A stack of these sheets, 99 mm long, forms the stator iron of a six-pole servo motor that turns at up to 6000 rpm. From the shaft axis outward, the rotor is 30.1 mm across, and the stack is shrunk into an aluminium bore of 63 mm that may reach 130 °C with it. Nine coils are wound in place, one on each tooth, from 0.71 mm wire. Slot liners are 0.2 mm thick, and a strip pushed in lengthwise must close each slot toward the rotor. Dowels of 4 mm come in from the top, down to 30.2 mm above the axis, and back up the shrink fit against 8.7 N m. One motor uses 281 sheets, so about 1.12 million are needed a year.

Six poles at 6000 rpm turn the flux at 300 Hz. Eddy loss rises with the square of thickness, so I take 0.35 mm M270-35A. Over a million sheets a year go through a progressive die, and the bonded stack is ground outside to 63.1 mm, which gives 0.1 mm of shrink.

The bore is 31 mm, 0.45 mm clear of the rotor. Teeth are parallel and 6.2 mm wide. Each tooth's flux splits two ways in the ring behind it, so that ring needs about 3.1 mm; it has 3.2 mm behind the slots.

The slot is 2.5 mm wide at the bore and widens to 3 mm at its throat, so a closing strip cannot drop onto the rotor. The keyway is 4.1 mm wide with its floor at 30 mm. It sits over the middle of a tooth, where it still leaves 3.0 mm to the corners of the slots. The inner corners of slot and keyway have 0.3 mm radii.

CAD program (CadQuery, mm):

```python
"""Stator lamination."""

import math
import cadquery as cq

SHRINK = 0.1
STATOR_KEYWAY = (4.1, 30)
STATOR_SHEET = 0.35
STATOR_D, STATOR_BORE, TEETH, FIRST_TOOTH = 63, 31, 9, 90
TOOTH_W, SHOE_BACK, SLOT_FLOOR, SLOT_APEX, SLOT_R = 6.2, 17.5, 27.4, 28.2, 0.3
SLOT_MOUTH, SLOT_THROAT = 2.4, 3  # the mouth widens toward the slot, and so holds its wedge


def polar(radius, angle):
    return radius * math.cos(math.radians(angle)), radius * math.sin(math.radians(angle))


TOOTH_ANGLES = [FIRST_TOOTH + 360 / TEETH * k for k in range(TEETH)]
SLOT_ANGLES = [angle - 180 / TEETH for angle in TOOTH_ANGLES]
SLOT_COS, SLOT_SIN = polar(1, 180 / TEETH)
THROAT_R = (SHOE_BACK - SLOT_THROAT / 2 * SLOT_SIN) / SLOT_COS


def stator_slot():
    """A winding slot about +x, between two parallel teeth; its floor and its shoes stand square to them, and its mouth starts inside the bore."""
    flank = [(along * SLOT_COS + TOOTH_W / 2 * SLOT_SIN, along * SLOT_SIN - TOOTH_W / 2 * SLOT_COS) for along in (SHOE_BACK, SLOT_FLOOR)]
    side = [(THROAT_R, SLOT_THROAT / 2), *flank, (SLOT_APEX, (SLOT_FLOOR - SLOT_APEX * SLOT_COS) / SLOT_SIN)]
    upper = [(STATOR_BORE / 2 - 0.5, SLOT_MOUTH / 2), *side]
    return (
        cq.Workplane("XY")
        .polyline([(x, -y) for x, y in upper] + upper[::-1])
        .close()
        .extrude(STATOR_SHEET)
        .edges("|Z and (not <X)")
        .fillet(SLOT_R)
    )


def stator_keyway():
    return (
        cq.Workplane("XY", origin=(0, STATOR_KEYWAY[1], 0))
        .box(STATOR_KEYWAY[0], 2.5, STATOR_SHEET, centered=(True, False, False))
        .edges("|Z")
        .fillet(SLOT_R)
    )


lamination = (
    cq.Workplane("XY")
    .circle((STATOR_D + SHRINK) / 2)
    .circle(STATOR_BORE / 2)
    .extrude(STATOR_SHEET)
)
slot = stator_slot()
for angle in SLOT_ANGLES:
    lamination = lamination.cut(slot.rotate((0, 0, 0), (0, 0, 1), angle))
lamination = lamination.cut(stator_keyway())

result = lamination
```
